- Insulates a 600 A conductor where it leaves an earthed SF6 tank, and seals the opening. 2,400 a year.
- Datum: the tank's outer face, outward positive.
- Conductor: 31.75 mm in diameter from -108 to +106 mm, waisted to 28 mm between -8 and +8.
- Tank wall: -6 to 0 mm, hole 65 mm.
- Gasket: 82 mm bore, 99 mm outside, squeezed from 5 to 4 mm.
- Clamp ring, seated on the wall: recess 100 mm across and 12 mm deep, then a bore of 82 mm.
- On most bushings a current transformer of 63 mm bore slides on from inside and sits from -6 to -38 mm.
- Outside: IEEE 386 600 A deadbreak cone, 52.1 to 39.9 mm over 81 mm, its foot at +25 mm on a 76 mm collar.
- 15.5 kV, 95 kV impulse; gas up to 1.5 bar; -30 to +40 °C air.

Epoxy gelled under pressure round the conductor makes insulation, gas seal and cable cone in one piece, with no air gap against live metal.

At the tank wall the shank is 62 mm, 1.5 mm clear of the hole all round. That puts 17 mm of epoxy over the conductor's waist; a 95 kV impulse averages at most 5.6 kV/mm across it, which still has to be tested.

The shank stays straight to -42 mm, just past the current transformer. It then tapers to 42 mm at -100 mm, which guides the transformer on and leaves about 68 mm of surface between it and the bare conductor.

The flange is 98 mm across and 8 mm thick. With the squeezed gasket it fills the ring's 12 mm recess, so the ring seats on the wall and sets the squeeze. At 1.5 bar gas pushes with 0.15 × π/4 × 82² = 790 N, only 0.4 MPa of shear in the flange. The collar passes the ring with 3 mm to spare.

The model, in CadQuery:

```python
"""Bushing."""

import cadquery as cq

FLANGE_D = 98
FLANGE_T = 8
GASKET_T = 4
BUSHING_HOLE = 65
COLLAR_D, COLLAR_H, CONE_FOOT, CONE_TIP, CONE_L = 76, 25, 52.1, 39.9, 81  # IEEE 386 600 A deadbreak, cone D
CONDUCTOR_D, CONDUCTOR_IN = 31.75, 108


def turn(profile):
    """A profile of (diameter, z) revolved about z."""
    return cq.Workplane("XZ").polyline([(d / 2, z) for d, z in profile]).close().revolve(360, (0, 0, 0), (0, 1, 0))


CONE_TOP = COLLAR_H + CONE_L
CONDUCTOR = [(CONDUCTOR_D, -CONDUCTOR_IN), (CONDUCTOR_D, -12), (28, -8), (28, 8), (CONDUCTOR_D, 12), (CONDUCTOR_D, CONE_TOP)]  # waisted to key it in the resin

shank, top = BUSHING_HOLE - 3, GASKET_T + FLANGE_T
bushing = turn([(0, -100), (42, -100), (shank, -42), (shank, GASKET_T), (FLANGE_D, GASKET_T), (FLANGE_D, top), (COLLAR_D, top),
                (COLLAR_D, COLLAR_H), (CONE_FOOT, COLLAR_H), (CONE_TIP, CONE_TOP), (0, CONE_TOP)])
bushing = bushing.cut(turn([(0, -CONDUCTOR_IN), *CONDUCTOR, (0, CONE_TOP)]))

result = bushing
```
